Please design the fixed base of a robot hand's folding palm. x runs across, y from palm to back, z toward the fingertips.

- Finger-fold servo: axis along x at y 18.25, z 69. Its horn face is at x -51.5, its idler face at x -13.3.
- Thumb-fold servo: axis at y 15.5, rising at 53° from x through (x -16.5, z 0). Horn and idler faces lie 8 and 46.2 mm up it.
- Both have 8 mm bosses, 2 high, and M2 threads, 2 deep, on 16 mm.
- Their cases are 28.5 mm wide and reach 35.25 mm from the axes, at 0° toward the heel (finger) and the back (thumb). The finger and thumb sections fold 60° and 70° toward the palm side, and the cases swing with them.
- Arm mount: plane y 61; M3 at (x, z) -46, 13; -20, 18; -46, 38; -20, 38; 3 mm dowels at -48, 25.5 and -17, 28.
- Palm pad: back at y 4; M3 at x -44 and -36.5, y 17, on a face at z 6.

The servos give 3 and 1.9 N m. Unpowered, the finger section must rest at 0°, where its floor is at z 66.5 (horn side) and 69.75, and just past 60°, on the fronts of its knuckle holders. At 0° these stand at y 19, from z 80.7 (horn side) and 81.5 up. Dry lab, up to 50 °C; 100 a year.

Two yokes at 53° to each other on one base would need awkward set-ups on a mill, and 100 a year doesn't pay for a mould. I print it in PLA, solid, lying on its outer yoke arm. The layers then run in the plane of the finger yoke's arms, the plane in which the 3 N m acts.

The arms are 5.1 mm thick with 22 mm eyes. Screw heads are sunk to leave a 3.1 mm grip, so an M2 x 5 enters the 2 mm horn by 1.9 mm. Five screws share the torque: 3/(0.008 x 5) = 75 N each, or 75/(2 x 3.1) = 12 MPa on the plastic. A flared channel in each arm leads the boss to its centre.

Shoulders on the finger yoke's arms stop the section at 0°, and ears stop it at 62°. A web between the sweeps of both servos ties the idler arms to the foot. The back plate is 6.5 mm thick; its dowel holes are reamed after printing.

The model, in FreeCAD:

```python
"""Heel frame, the palm's fixed base: a back plate with a yoke for each crease (fold) servo"""

import FreeCAD as App
import Part
from FreeCAD import Vector
from math import cos, radians, sin

XM_W, XM_D = 28.5, 34
XM_CORNER_X = 11  # M2.5 on 22 x 40
XM_HORN_T = 2
XM_HORN_PCD = 16
XM_SHAFT_D = 8
XM_BOSS_H = 2
PITCH, AXLE_Y = 29, 20
FINGERS = {"little": (-1.5 * PITCH, 104), "ring": (-PITCH / 2, 111.5)}  # x, z
IDLER_DROP = {"outer": 8.25, "inner": 12.5}  # below the axle; the servos' seats fall on whole layers of the print
BRIDGE_Y = (-1, 6)
DRILL_POINT = 0.75
CREASE_Z = 69
CREASE_FOOT = -16.5
CREASE_ANGLE = 53
PAD_SKIN = 1
CORE_Y = (PAD_SKIN, PAD_SKIN + 3)
TONGUE_Y = 17
HEEL_REST_Z = (45, 48, 53)
CREASE_Y, CREASE_X, THUMB_CREASE_Y, THUMB_CREASE_X = 18.25, -49.5, 15.5, -10  # axes and horn faces of the crease servos
YOKE_R, YOKE_T, YOKE_GRIP = 11, 5.1, 3.1  # lets an M2 x 5 fill the horn's thread and stop short of the case
HORN_TURN = -11  # keeps the crease horns' screws away from the yokes' channels
FOLD_STOP, STOP_R = 62, 15.5  # an ear on each arm of the finger crease's yoke meets a knuckle holder
FLOOR = 4
PLAY = 0.2
HEEL_BACK, HEEL_BOTTOM, HEEL_SCREWS = (54.5, 61), 6, (-44, -36.5)
HEEL_WEB_Y, HEEL_WEB_Z = 40, (-16, -21, -28)  # the web's front edge; in the thumb frame its face, and its back at that edge and at the back plate
MOUNT_SCREWS, MOUNT_PINS, PIN_D, PIN_L = ((-46, 13), (-20, 18), (-46, 38), (-20, 38)), ((-48, 25.5), (-17, 28)), 3, 10
PIN_DEPTHS = (PIN_L / 2, PIN_L / 2 + 0.5)  # in the heel frame and in the arm mount
X, Y, Z = Vector(1, 0, 0), Vector(0, 1, 0), Vector(0, 0, 1)
THUMB = App.Placement(Vector(CREASE_FOOT, 0, 0), App.Rotation(Y, 180 - CREASE_ANGLE))


def train_bottom(kind):
    """The servo's underside in a knuckle drive, from its axle: the idler stands on the servo's upper front corner screw."""
    return -IDLER_DROP[kind] - XM_CORNER_X - XM_W / 2


def frame(origin, z_dir, y_dir):
    return App.Placement(origin, App.Rotation(y_dir.cross(z_dir), y_dir, z_dir, "ZYX"))


def point(at, *xyz):
    return at.multVec(Vector(*xyz))


def way(at, direction):
    return at.Rotation.multVec(direction)


def kind_of(name):
    return "outer" if abs(FINGERS[name][0]) > PITCH else "inner"


def circle_of(diameter, angles):
    return [(diameter / 2 * cos(radians(a)), diameter / 2 * sin(radians(a))) for a in angles]


def yoke_faces(servo, up):
    """Where the arms of a yoke meet the horn and the idler: z points into the arm, and y the way that the servo comes from.

    The fork is wider than the servo by its play; the idler's screws draw it out that far.
    """
    return [frame(point(servo, 0, 0, z), way(servo, out), up) for z, out in ((XM_HORN_T, Z), (-XM_D - XM_HORN_T - PLAY, -Z))]


FINGER_CREASE = frame(Vector(CREASE_X, CREASE_Y, CREASE_Z), -X, Z)
THUMB_CREASE = frame(Vector(THUMB_CREASE_X, THUMB_CREASE_Y, 0), X, -Y)
IDLER_SCREWS = (225, 270, 315)
YOKES = {"finger crease": list(zip(yoke_faces(FINGER_CREASE, Z), (range(225 + HORN_TURN, 405, 45), IDLER_SCREWS))),
         "thumb crease": list(zip(yoke_faces(THUMB * THUMB_CREASE, way(THUMB, Z)), (range(180 + HORN_TURN, 405, 45), IDLER_SCREWS)))}


def slab(axis, corners, ends, at=App.Placement()):
    """A polygon extruded between two ends on an axis; its corners are given in the other two axes."""
    low = min(ends)
    spots = [{"x": (low, a, b), "y": (a, low, b), "z": (a, b, low)}[axis] for a, b in corners]
    outline = Part.Face(Part.makePolygon([point(at, *p) for p in spots + spots[:1]]))
    return outline.extrude(way(at, {"x": X, "y": Y, "z": Z}[axis]) * (max(ends) - low))


def rod(starts, direction, d, length):
    return [Part.makeCylinder(d / 2, length, p, direction) for p in starts]


def screw_holes(faces, out, d, grip, head_d, head_room):
    """Clearance holes from the face that is clamped, outward, with room for the heads."""
    return rod(faces, out, d, grip) + rod([p + out * grip for p in faces], out, head_d, head_room)


def cone(starts, direction, first_d, last_d, length):
    return [Part.makeCone(first_d / 2, last_d / 2, length, p, direction) for p in starts]


def dowel_holes(pins, out, depth):
    """Blind and reamed, in the faces where heel frame and arm mount meet."""
    mouths = [Vector(x, HEEL_BACK[1], z) for x, z in pins]
    return rod(mouths, out, PIN_D, depth) + cone([p + out * depth for p in mouths], out, PIN_D, 0.2, DRILL_POINT)


def insert_holes(mouths, inward, d):
    """For heat-set inserts 4 long."""
    return rod(mouths, inward, d + 1, 5)


def in_hand(x, z):
    """A point of the thumb frame, seen on the palm."""
    p = point(THUMB, x, 0, z)
    return p.x, p.z


def yoke_seat(at, angles):
    """In an arm's inner face: a flared channel leads the horn's boss in, and its round end centres it."""
    r, depth = (XM_SHAFT_D + PLAY) / 2, XM_BOSS_H + PLAY
    seat = [slab("z", [(-r, 0), (r, 0), (r, 8), (r + 2, YOKE_R + 1), (-r - 2, YOKE_R + 1), (-r, 8)], (0, depth), at)]
    seat += rod([at.Base], way(at, Z), 2 * r, depth)
    seat.append(slab("x", [(8.5, 0), (YOKE_R + 1, 0), (YOKE_R + 1, 1)], (-YOKE_R, YOKE_R), at))
    seat += screw_holes([point(at, x, y, 0) for x, y in circle_of(XM_HORN_PCD, angles)], way(at, Z), 2.2, YOKE_GRIP, 4.2, YOKE_T - YOKE_GRIP)
    return seat


def shoulder(z):
    return [(neck, CREASE_Z), (CREASE_Y + 9, z - 2), (38, z - 2), (40, z), (48, z)]


left, right = CREASE_X - XM_HORN_T - YOKE_T, CREASE_X + XM_D + XM_HORN_T + PLAY
lower, upper = THUMB_CREASE_X + XM_HORN_T, THUMB_CREASE_X - XM_D - XM_HORN_T - PLAY - YOKE_T
neck, top = CREASE_Y - 5, CREASE_Z - 27
# Without power the finger section leans back on a shoulder of each arm, or falls forward on their ears
left_rest, right_rest = (FINGERS[name][1] + train_bottom(kind_of(name)) - FLOOR for name in ("little", "ring"))
folded, holders = App.Placement(Vector(0, CREASE_Y, CREASE_Z), App.Rotation(X, FOLD_STOP)), AXLE_Y + BRIDGE_Y[0] - CREASE_Y
ear = [tuple(point(folded, 0, holders, z))[1:] for z in (YOKE_R - 2, STOP_R)] + [(CORE_Y[1] + 0.4, CREASE_Z + 5.5), (CREASE_Y - YOKE_R + 1, CREASE_Z - 4)]

heel = slab("y", [(left, 12), (left + 6, HEEL_BOTTOM), (-26, HEEL_BOTTOM), in_hand(lower + YOKE_T, -8), in_hand(upper, -8), in_hand(upper, -27), (right - 1, 58), (right - 1, top), (left, top)], HEEL_BACK)
solids = [slab("y", [(left, 12), (left + 6, HEEL_BOTTOM), (-32, HEEL_BOTTOM), in_hand(lower + YOKE_T, -16.8), in_hand(lower, -16.8), in_hand(lower, -26), (left, 22)], (CORE_Y[1], HEEL_BACK[0]))]
pad_rest = [(CORE_Y[1], HEEL_REST_Z[1]), (neck, HEEL_REST_Z[2])]  # the heel pad's core lies on both arms, which slope away under the folding finger pad
solids.append(slab("x", [(CORE_Y[1], 20), *pad_rest, *shoulder(left_rest), (HEEL_BACK[1], top), (HEEL_BACK[1], 20)], (left, left + YOKE_T)))
solids.append(slab("x", [(CORE_Y[1], HEEL_REST_Z[0]), *pad_rest, *shoulder(right_rest), (HEEL_BACK[1], 58), (HEEL_BACK[1], HEEL_REST_Z[0])], (right, right + YOKE_T)))
for x in (left, right):
    solids += rod([Vector(x, CREASE_Y, CREASE_Z)], X, 2 * YOKE_R, YOKE_T)
    solids.append(slab("x", ear, (x, x + YOKE_T)))
for x, reach in ((lower, -18), (upper, -29)):
    solids.append(slab("x", [(THUMB_CREASE_Y - 2, 0), (THUMB_CREASE_Y - 2, reach), (HEEL_BACK[1], reach), (HEEL_BACK[1], -8), (THUMB_CREASE_Y + 6, 8)], (x, x + YOKE_T), THUMB))
    solids += rod([point(THUMB, x, THUMB_CREASE_Y, 0)], way(THUMB, X), 2 * YOKE_R, YOKE_T)
solids.append(slab("y", [(right + YOKE_T, HEEL_REST_Z[0]), in_hand(upper + YOKE_T, -21), in_hand(upper + YOKE_T, -28)], (THUMB_CREASE_Y - 2, HEEL_BACK[0])))  # a gusset where two arms meet
# a web between the sweeps of the two servos ties both idlers' arms to the foot
face, thin, thick = HEEL_WEB_Z
solids.append(slab("x", [(HEEL_WEB_Y, face), (HEEL_BACK[1], face), (HEEL_BACK[1], thick), (HEEL_BACK[0], thick), (HEEL_WEB_Y, thin)], (upper + 1, lower + 1), THUMB))
for solid in solids:
    heel = heel.fuse(solid).removeSplitter()

holes = []
for arms in YOKES.values():
    for at, angles in arms:
        holes += yoke_seat(at, angles)
holes += insert_holes([Vector(x, HEEL_BACK[1], z) for x, z in MOUNT_SCREWS], -Y, 3)
holes += dowel_holes(MOUNT_PINS, -Y, PIN_DEPTHS[0])
holes += insert_holes([Vector(x, TONGUE_Y, HEEL_BOTTOM) for x in HEEL_SCREWS], Z, 3)
for hole in holes:
    heel = heel.cut(hole)

result = heel.removeSplitter()
Part.show(result)
```
